Inside a robot arm, small wheels guide ropes past the joints. Please design the wheel; each robot has 48, so 5,760 a year.

It turns on a fixed hardened pin, 8 mm across, with a dry bush 10 mm outside and 12 mm long pressed into it. The ribs to either side are 14.4 mm apart. A second wheel of the same size turns on a parallel pin 25 mm away, and the rope passes between them, with its middle 12.5 mm from each pin.

The rope is four separate 3 mm fibre strands, side by side at 3.3 mm pitch and centred between the ribs. They must not cross or rub on each other. At the drives' limit the rope pulls 8.5 kN and wraps the wheel by 65°.

The space is sealed and dry, and nobody greases it.

The load on the wheel is 2 × 8.5 × sin 32.5° = 9.1 kN. Over the bush that is 9,100 / (8 × 12) = 95 MPa, below the 140 MPa that a PTFE-lined dry bush takes.

I turn the wheel from 6061 bar, which keeps it light in the arm and carries this load: 9,100 / (10 × 12) = 76 MPa behind the bush. It is 24 mm across, which leaves 1 mm between the two wheels of a pair, and 14 mm wide, 0.4 mm less than the ribs' gap.

Each strand has its own round groove, of 1.6 mm radius and 1 mm deep, at 3.3 mm pitch. The root is 22 mm across, which puts the strand's middle at 12.5 mm. That is 7.3 rope diameters, about the largest root that the pins' spacing allows.

Between the root and the 10 mm bore 6 mm of metal remains. One end of the bore has a 0.5 mm lead-in for pressing the bush, and the rims are broken by 0.3 mm.

The model, in build123d:

```python
"""Roller."""

from build123d import *

LEAD_IN = 0.5
EDGE = 0.3
ROPE_D, FALL_COUNT, FALL_PITCH, GROOVE_W, GROOVE_DEPTH = 3, 4, 3.3, 3.2, 1
FALLS = [(k - (FALL_COUNT - 1) / 2) * FALL_PITCH for k in range(FALL_COUNT)]
ROLLER_R, ROLLER_D, ROLLER_W, BUSH = 12.5, 24, 14, (8.05, 10, 12)  # ROLLER_R: to the rope's middle; the bush's bore, outside and length


def turned(profile, axis=Axis.Z, mode=Mode.ADD):
    """A body of revolution from (radius, place along the axis) points."""
    points = [(r, 0, z) if axis == Axis.Z else (z, r, 0) for r, z in profile]
    revolve(Face(Wire.make_polygon(points)), axis, mode=mode)


def rope_grooves(radius, z=0):
    """The section of the grooves that keep the middle of each fall at a radius. Where a rim stands higher, they lie in one trough between its flanges."""
    with BuildSketch() as grooves:
        with Locations(*[(radius + 5 + (GROOVE_W - ROPE_D) / 2, z + fall) for fall in FALLS]):
            SlotCenterToCenter(10, GROOVE_W)
        with Locations((radius - ROPE_D / 2 + GROOVE_DEPTH, z)):
            Rectangle(10, FALLS[-1] - FALLS[0], align=(Align.MIN, Align.CENTER))
    return Plane.XZ * grooves.sketch


d = ROLLER_D
width = ROLLER_W
radius = ROLLER_R
bush = BUSH

r, bore, half = d / 2, bush[1] / 2, width / 2
with BuildPart() as part:
    turned([(bore, LEAD_IN - half), (bore + LEAD_IN, -half), (r - EDGE, -half), (r, EDGE - half), (r, half - EDGE), (r - EDGE, half), (bore, half)])
    revolve(rope_grooves(radius), Axis.Z, mode=Mode.SUBTRACT)

result = part.part
```
